- Closes the left side of a toy's spring motor and carries its shafts.
- Datum: x = 0 is the joint with the motor case, x positive into the lid; y back, z up from the floor.
- Case: three 2 mm holes, 3.5 mm deep, at (y, z) = (-1.2, 8.4), (-1.2, 40.1), (21.2, 20.4).
- Drum: turns on the case's post at (10, 28.9), up to radius 11.4 and x 12.1. The post is 5.56 mm across at x 12.3.
- Gear pin: 2 mm, ending at x -1.5, at (10, 14.9); it slides 1.5 mm forward. Its gear ends at x -4.4.
- Axle: 2 mm, at (18, 12), with a 5.8 mm brake rotor from x 0 to 12.1, tapering 0.6° a side. It needs a 0.2 mm grease gap.
- Cord: leaves backward at x 0, z 37, pulled with up to 90 N.
- Base: plate top at z 6; screw boss at x 8.5, y 26.6, top at z 13.4.
- Rear shell: a 1.3 mm rib at x 10.5, shaped to the motor, backs the lid from z 27 up and takes the cord's pull off the foot.
- Room: x up to 13.9, but only 13.7 from y 4 to 14 below z 7.6, where a rib on the base plate helps keep the motor shut.
- 100,000 a year.

Every shaft runs along x, so I make the lid an ABS tray whose mould opens along x and cores every seat directly. It is 13.6 mm deep with 1.3 mm walls.

Three pins, 0.08 mm oversize, press into the case. A hole in the outer wall steadies the post's end. With the cord at x 0 and the post's root at x -8.5, the lid takes at most 90 × 8.5 / 20.8 = 37 N, about 7 MPa on the hole.

The gear pin's end is far from the wall, so a pillar reaches out to x -4.2 to meet it. Its slot has a funnel mouth, because the assembler cannot see the pin while closing the lid.

Round the axle, a sleeve 6.2 mm across behind its lead-in tapers with the rotor and keeps the grease gap at 0.2 mm. The cord gets half a window in the rear wall. A notched foot sits on the screw boss.

The model, in CadQuery:

```python
"""Motor lid."""

import math
import cadquery as cq

DRAFT = 0.6
PLAY = 0.1  # a side, between mouldings
LEAD_IN = 0.3
PIN_TIGHT = 0.08
SCREW_HOLE_D = 2.6
PIN_D = 2
PIN_LENGTH = 3
PLATE_Z = 4.6
PLATE_T = 1.4
MODULE = 0.5
GEAR_FIT = 0.1
DRUM_TEETH, SMALL_TEETH, LARGE_TEETH, PINION_TEETH = 40, 16, 24, 10
WHEEL_D = 24
AXLE_D = 2
AXLE = (18, WHEEL_D / 2)  # y, z
GEAR_ANGLE, GEAR_SLIDE, GEAR_PIN, GEAR_PIN_SEAT = 160, 1.5, 14, 3.3
GEAR_PIN_PLAY = 0.8  # endwise in its slots: the longest ISO 2338 pin still slides
GEAR_REACH = MODULE * (LARGE_TEETH + PINION_TEETH) / 2
GEAR = (AXLE[0] + GEAR_REACH * math.cos(math.radians(GEAR_ANGLE)), AXLE[1] + GEAR_REACH * math.sin(math.radians(GEAR_ANGLE)))
DRUM = (GEAR[0], GEAR[1] + MODULE * (DRUM_TEETH + SMALL_TEETH) / 2)
CASE_HALF = 13.6
CASE_WALL = 1.3
CASE_R = 13.4
END_PLAY = 0.2
CASE_INSIDE = CASE_HALF - CASE_WALL
CASE_FLOOR, CASE_CORNER, CORD_WINDOW = PLATE_Z + PLATE_T + 0.2, 2.2, (7.2, 6)
CASE_PINS = [(DRUM[0] + way * (CASE_R - CASE_CORNER), z) for way, z in ((-1, CASE_FLOOR + CASE_CORNER), (-1, DRUM[1] + CASE_R - CASE_CORNER), (1, 20.4))]
FOOT_Z, FOOT_T, MOTOR_SCREW = 13.4, 1.6, (8.5, 26.6)
GEAR_FACE = 3.5
DRUM_FACE = 4.2
POST_D = 6
GROOVE = 6
FLANGE_T = 1.1
DRUM_START, GEAR_START = -GROOVE / 2 - FLANGE_T - DRUM_FACE, END_PLAY - CASE_INSIDE
BRAKE_D = 5.8
BRAKE_GAP = 0.2
BRAKE_WALL = 1.2
CORD_Z = 37


def slope(degrees):
    return math.tan(math.radians(degrees))


def pin(at, d, start, end, taper=0):
    """A round pin along z, d across at start; a positive taper widens it toward its end."""
    place = cq.Location(cq.Plane(origin=(*at, start), xDir=(0.6, 0.8, 0), normal=(0, 0, end - start)))
    length = abs(end - start)
    if taper:
        return cq.Solid.makeCone(d / 2, d / 2 + length * slope(taper), length).moved(place)
    return cq.Solid.makeCylinder(d / 2, length).moved(place)


def mouth(at, d, z, way):
    """The lead-in of a hole of diameter d that opens at z and runs that way along z."""
    return pin(at, d + 2 * LEAD_IN, z, z + way * (LEAD_IN + PLAY), -45)


def case_outline(inset=0):
    height = DRUM[1] + CASE_R - CASE_FLOOR
    outline = (
        cq.Sketch()
        .rect(2 * (CASE_R - inset), height - 2 * inset)
        .vertices(">X and >Y")
        .fillet(CASE_R - 1 - inset)
        .reset()
        .vertices("<X or <Y")
        .fillet(CASE_CORNER - inset)
        .reset()
    )
    return cq.Workplane("XY", origin=(DRUM[0], CASE_FLOOR + height / 2, 0)).placeSketch(outline)


def cord_window():
    width, height = CORD_WINDOW
    corner = (DRUM[0] + CASE_R - 8, CORD_Z - 0.3 - height / 2, -width / 2)
    return cq.Workplane("XY", origin=corner).box(10, height, width, centered=False)


def case_half():
    """A tray that opens at z = 0; its x and y are the toy's y and z."""
    screw_x, screw_y = MOTOR_SCREW
    wall_y = DRUM[0] + CASE_R - 0.6
    half = case_outline().extrude(CASE_HALF, taper=DRAFT)
    half = half.cut(case_outline(CASE_WALL).extrude(CASE_INSIDE, taper=DRAFT))
    for at in CASE_PINS:
        half = half.union(pin(at, PIN_D + 1.8, 0, CASE_INSIDE + 0.3, DRAFT))
    # The foot, with its notch for the screw
    foot = (
        cq.Workplane("XY", origin=((wall_y + screw_y + 3) / 2, FOOT_Z + FOOT_T / 2, 0))
        .rect(screw_y - wall_y + 3, FOOT_T + 2 * screw_x * slope(DRAFT))
        .extrude(screw_x + 2.6, taper=DRAFT)
    )
    notch = (
        cq.Workplane("XZ", origin=(screw_y, FOOT_Z, screw_x + 3))
        .slot2D(6 + SCREW_HOLE_D, SCREW_HOLE_D, 90)
        .extrude(3, both=True)
    )
    return (
        half.union(foot)
        .cut(notch)
        .cut(cord_window())
        .cut(pin(AXLE, AXLE_D + GEAR_FIT, 5, CASE_HALF))
        .cut(mouth(AXLE, AXLE_D + GEAR_FIT, CASE_INSIDE, 1))
    )


def gear_slot(z, wall=0):
    """The slot that the sliding gear's pin rides in, or the boss round it."""
    return cq.Workplane("XY", origin=(GEAR[0] - GEAR_SLIDE / 2, GEAR[1], z)).slot2D(
        AXLE_D + GEAR_SLIDE + 2 * wall, AXLE_D + GEAR_FIT + 2 * wall
    )


def flared_slot(start, end, wall=0):
    """The slot or its boss as a solid that widens by the draft from start to end."""
    wide = wall + (end - start) * slope(DRAFT)
    return cq.Solid.makeLoft([gear_slot(start, wall).val(), gear_slot(end, wide).val()], True)


def post_d(z):
    """The diameter of the drum's tapered post at z."""
    return POST_D - 2 * (z - DRUM_START + END_PLAY) * slope(DRAFT)


tip, floor = GEAR_START + GEAR_FACE + DRUM_FACE + END_PLAY, GEAR_PIN - CASE_INSIDE - GEAR_PIN_SEAT + GEAR_PIN_PLAY
bore, seat, funnel = BRAKE_D + 2 * BRAKE_GAP, post_d(CASE_INSIDE) + GEAR_FIT / 2, 0.5


def sleeve_outline(z):
    """The brake sleeve's outline at z; its outer sides lie within the case's wall."""
    grow = z * slope(DRAFT)
    round_r = bore / 2 + BRAKE_WALL + grow
    corner_r = CASE_CORNER - CASE_WALL / 2 + grow
    right = DRUM[0] + CASE_R - CASE_WALL / 2 + grow
    bottom = CASE_FLOOR + CASE_WALL / 2 - grow
    return (
        cq.Workplane("XY", origin=(0, 0, z))
        .moveTo(AXLE[0] - round_r, bottom)
        .lineTo(right - corner_r, bottom)
        .tangentArcPoint((corner_r, corner_r))
        .lineTo(right, AXLE[1] + round_r)
        .lineTo(AXLE[0], AXLE[1] + round_r)
        .tangentArcPoint((-round_r, -round_r))
        .close()
    )


lid = case_half()
for at in CASE_PINS:
    lid = lid.union(pin(at, PIN_D + PIN_TIGHT, 0, LEAD_IN - PIN_LENGTH))
    lid = lid.union(pin(at, PIN_D + PIN_TIGHT, LEAD_IN - PIN_LENGTH, -PIN_LENGTH, -45))
lid = lid.cut(pin(DRUM, seat, CASE_INSIDE, CASE_HALF)).cut(mouth(DRUM, seat, CASE_INSIDE, 1))

# The pillar that carries the gear pin's other end, and takes it by a funnel
lid = (
    lid.union(flared_slot(tip, CASE_INSIDE, 1))
    .cut(gear_slot(tip).extrude(floor - tip))
    .cut(gear_slot(tip, funnel).extrude(2 * funnel, taper=30))
    .cut(flared_slot(floor + 1.1, CASE_HALF + 1.1))
)

# The brake's sleeve fills the corner round the axle
sleeve = cq.Solid.makeLoft([sleeve_outline(0).val(), sleeve_outline(CASE_INSIDE).val()], True)
lid = lid.union(sleeve).cut(pin(AXLE, bore, 0, CASE_INSIDE, -DRAFT)).cut(mouth(AXLE, bore, 0, 1))

result = lid
```
